We need 30,000 lids a year for an evacuated copper vapour vessel, each carrying a soldered fin block 78 mm wide and 113 mm long. Only the middle 34.6 mm of its width runs the full length; the rest is 80 mm long, clear of the nuts. From the centre of the lid, posts support it from below on a 7.8 x 8 mm grid against 0.1 MPa of air pressure. The posts are 4 mm thick and their last rows stand 32 mm from the centre, but at the front the vessel is open to 48 mm, over a width of 26 mm. While the fins are soldered on at 160 °C, steam in the vessel pushes the lid outward with 0.5 MPa, and a fixture holds it. Nuts with 10 mm collars press on it with 250 N each round M4 studs at ±28.8, ±48.75 mm, which need 0.3 mm of play all round. By each stud, 2 mm pins pass 5 mm outboard and 3.6 mm endward, and 4.6 mm inboard and 4.6 mm toward the middle; other parts locate them. Wires of 1.5 mm swing through both ends at ±21.8 mm, up to 5 mm in. Charging tools need 8 mm of width at the rear, in to 43 mm from the centre, less 2 mm radii in the inner corners. For a clip-on carrier, the ends step back 1.5 mm beyond ±29.6 mm, and two opposite corners are chamfered 4.5 mm.

The lid passes heat from vapour to fins and is bonded to a copper vessel, so it is copper too. Between posts 8 mm apart, 0.8 mm sheet sees about 0.31 x 0.1 x (8/0.8)² = 3 MPa. The widest gap is at the front, 14 mm from the last posts to the vessel's rim. As a strip clamped at both edges, the sheet sees about 0.5 x 0.1 x (14/0.8)² = 15 MPa there, a quarter of the 60 MPa at which annealed copper yields. The steam's 0.5 MPa would make that 77 MPa, so the soldering fixture must press the fins down on the lid there too. Under a nut's collar the pressure is about 4 MPa.

A flat plate suits stamping: the holes are pierced first, then the outline is blanked on pilots. Stud holes are 4.6 mm, which gives the 0.3 mm of play. Pin holes are 2.6 mm, so the lid never fights the parts that locate the pins. Four notches, 5.2 mm wide and 5.3 mm deep, let the wires down.

The tool bay is 8 mm wide, with 2 mm radii at its root to ease the stress there. Outer corners have 0.6 mm radii. Tumbling breaks the edges, which lie open to the hand.

The part in FreeCAD (millimetres):

```python
"""Chamber lid."""

import FreeCAD as App
import Part
from FreeCAD import Vector

WIDTH, LENGTH = 78, 113
STUD_X, STUD_Y = 57.6 / 2, 97.5 / 2  # studs of the LGA4189 bolster plate
STUD_HOLE = 4.6  # leaves an M4 stud no more play than the nut can follow
SET_BACK, TONGUE_X, KEY_CHAMFER = 1.5, 29.6, 4.5  # seats of the LGA4189 carrier's clips
NOTCH_W, NOTCH_DEPTH, EDGE_R = 5.2, 5.3, 0.6  # the wire's way down
SHEET = 0.8  # lid and shell
BAY_W, BAY_Y, BAY_R = 8, 43, 2  # room in lid and shell for the charging head and the pinching jaws
PIVOT_X = -7
PINS = [(5, -3.6), (-4.6, 4.6)]
PIN_PASSAGE = 2.6  # in lid and shell, so that neither locates the 2 mm pins
NOTCH_X = STUD_X + PIVOT_X
CORNERS = [(1, -1), (-1, -1), (-1, 1), (1, 1)]
STUDS = [(sx * STUD_X, sy * STUD_Y) for sx, sy in CORNERS]
PIN_HOLES = [(sx * (STUD_X + x), sy * (STUD_Y - y)) for sx, sy in CORNERS for x, y in PINS]


def base_corners():
    """The base's outline: four wire notches and four corners set back, two of them also chamfered."""
    side = [(NOTCH_X - NOTCH_W / 2, 0), (NOTCH_X - NOTCH_W / 2, NOTCH_DEPTH), (NOTCH_X + NOTCH_W / 2, NOTCH_DEPTH),
            (NOTCH_X + NOTCH_W / 2, 0), (TONGUE_X, 0), (TONGUE_X, SET_BACK)]
    key = [(-WIDTH / 2, SET_BACK + KEY_CHAMFER), (KEY_CHAMFER - WIDTH / 2, SET_BACK)]
    end = key + [(-x, depth) for x, depth in reversed(side)] + side + [(WIDTH / 2, SET_BACK)]
    return [(way * x, way * (depth - LENGTH / 2)) for way in (1, -1) for x, depth in end]


def upright_edges(shape):
    """The edges that run through the sheet's thickness."""
    return [edge for edge in shape.Edges if edge.BoundBox.ZLength > SHEET / 2]


# Lid and shell also have a bay at the rear, over the fill tube.
bay = Part.makeBox(BAY_W, LENGTH / 2 - BAY_Y, SHEET, Vector(-BAY_W / 2, BAY_Y, -SHEET))
bay = bay.makeFillet(BAY_R, [edge for edge in upright_edges(bay) if edge.CenterOfMass.y < BAY_Y + 1])

corners = [Vector(x, y, -SHEET) for x, y in base_corners()]
outline = Part.makePolygon(corners + corners[:1])
lid = Part.Face(outline).extrude(Vector(0, 0, SHEET))
lid = lid.makeFillet(EDGE_R, upright_edges(lid))
lid = lid.cut(bay)
bay_mouth = [
    edge for edge in upright_edges(lid)
    if abs(edge.CenterOfMass.x) < BAY_W / 2 + 1 and edge.CenterOfMass.y > LENGTH / 2 - 1
]
lid = lid.makeFillet(EDGE_R, bay_mouth)

holes = [Part.makeCylinder(STUD_HOLE / 2, SHEET, Vector(x, y, -SHEET)) for x, y in STUDS]
holes += [Part.makeCylinder(PIN_PASSAGE / 2, SHEET, Vector(x, y, -SHEET)) for x, y in PIN_HOLES]
lid = lid.cut(holes)

result = lid
Part.show(result)
```
